A plate closes the inner side of an exoskeleton's ankle housing and supports one end of the ankle pin. Coordinates are in the plate's plane, from the pin's axis, x forward and y up, in mm.

What it meets:
- the pin, 10 diameter, at (0,0)
- two 4 mm dowels, pressed into the housing at ±(17.8,11.1)
- M3 threads in the housing at (−43,39), (14,27) and (−22,68)
- the housing's face: radius 25 round the pin, a tail back to x −63, and a rear cheek up to y 105; the pocket to be closed reaches y 52
- the shank's lug, x ±15 from y 48 up, flush with the housing's face; it swings by up to 5° in the housing's slot (x −16 to 15, from y 46.8 up), and its lower end then comes 0.8 mm out of that face
- the foot's stirrup, which runs 0.2 mm from the plate, can slide along the pin until it touches it, and, with the foot at 0°, bends toward it from y −20 downward; the foot turns toes up by as much as 15° about the pin, which lifts the front corner of the bend to y −16

What it bears: 1,530 N from the pin, at every step, passed on to the housing without slack. The housing's holes and separately drilled ones can differ by 0.07 mm.

Quantity: 200 a year.

The pin's load decides the thickness. In 3 mm of 7075 the pin bears 1,530 / (10 × 3) = 51 MPa. Even if one dowel took everything, it would bear 1,530 / (4 × 3) = 128 MPa.

The dowels carry the load, so the M3 holes have clearance at 3.4 mm and the screws only hold the plate down. Dowel and pin holes are 0.02 mm over nominal, which is far less than the 0.07 mm scatter of separate drilling. After the outline is cut by laser, the plate is therefore screwed to its housing, and these three holes are drilled and reamed through both, then opened to size in the plate alone. The two then stay a pair. Slots would assemble more easily, but would let the load through.

The outline follows the housing's edge. It stops at y 74, above the last screw, since there is no pocket to close beyond that, and at y −17, clear of the stirrup's bend with the foot at 0°. With the foot at 15° the bend reaches 1 mm in under the front end of this edge, and rises 0.05 mm toward the plate there. The 0.2 mm gap doesn't keep them apart, since it is only the foot's play along the pin: when the foot is pushed against the plate, the bend rubs on the edge. The edge must therefore go up to y −15 (`JOGGLE_Y + 9`), 1 mm above the bend's highest corner.

CAD program (CadQuery, mm):

```python
"""Ankle lid."""

import math
import cadquery as cq

CLEAR = {3: 3.4, 4: 4.5, 5: 5.5, 6: 6.6, 8: 9}
PIN_GRIP = 0.02
ANKLE_R = 25
ANKLE_LID = 3
LUG_W = 30
LUG_Y = (48, 106)
LINING_T = 1
LUG_R, LUG_GAP = 3.2, 1.2  # the lug's lower corners, and its room to swing in the housing
TAIL_ANGLE = 150
ANKLE_SCREWS, LID_DOWEL_D, LID_DOWELS = [(-43, 39), (14, 27), (-22, 68)], 4, (42, 2, 32)
ANKLE_PIN = 10
JOGGLE_Y = -24


def polar(r, angle, about=(0, 0)):
    return about[0] + r * math.cos(math.radians(angle)), about[1] + r * math.sin(math.radians(angle))


def along_tail(r, s, angle=TAIL_ANGLE):
    """A point r along the ankle's tail and s across it, positive downward."""
    return polar(s, angle + 90, polar(r, angle))


def round_corners(body, r, points):
    """The plate with its upright edges at the points rounded to r."""
    upright = body.edges("|Z")
    edges = [upright.edges(cq.selectors.NearestToPointSelector((x, y, 0))).val() for x, y in points]
    return body.newObject(edges).fillet(r)


def ankle_plate():
    back, front = -LUG_W / 2 - LINING_T, LUG_W / 2 + 0.05
    floor = LUG_Y[0] - LUG_GAP
    side, tail = 23, 18
    plate = (
        cq.Workplane("XY")
        .polyline([(side, 0), (side, 67), (front, 67), (front, floor), (back, floor), (back, 105), (-29, 105), (-29, 73),
                   along_tail(66, 9), along_tail(62, tail), along_tail(10, tail)])
        .close()
        .extrude(ANKLE_LID / 2, both=True)
    )
    plate = round_corners(plate, 2, [(side, 67)])
    plate = round_corners(plate, 8, [(-29, 73)])
    plate = round_corners(plate, 4, [along_tail(66, 9)])
    plate = round_corners(plate, 3, [along_tail(62, tail)])
    plate = plate.union(cq.Workplane("XY").circle(ANKLE_R).extrude(ANKLE_LID / 2, both=True))

    # the lug's corners, and where the round end meets the side and the tail
    return round_corners(plate, LUG_R, [
        (front, floor),
        (back, floor),
        (side, math.sqrt(ANKLE_R**2 - side**2)),
        along_tail(math.sqrt(ANKLE_R**2 - tail**2), tail),
    ])


def make_ankle_lid():
    """Two dowels take the pin's load from it into the housing. The three holes are reamed through both, and the two stay a pair."""
    y0, y1 = JOGGLE_Y + 7, 74
    span = cq.Workplane("XY").box(200, y1 - y0, 10).translate((0, (y0 + y1) / 2, 0))
    dowel_circle, dowel_count, dowel_start = LID_DOWELS
    return (
        ankle_plate()
        .intersect(span)
        .faces(">Z")
        .workplane(origin=(0, 0, 0))
        .tag("top")
        .hole(ANKLE_PIN + PIN_GRIP)
        .workplaneFromTagged("top")
        .polarArray(dowel_circle / 2, dowel_start, 360, dowel_count)
        .hole(LID_DOWEL_D + PIN_GRIP)
        .workplaneFromTagged("top")
        .pushPoints(ANKLE_SCREWS)
        .hole(CLEAR[3])
    )


result = make_ankle_lid()
```
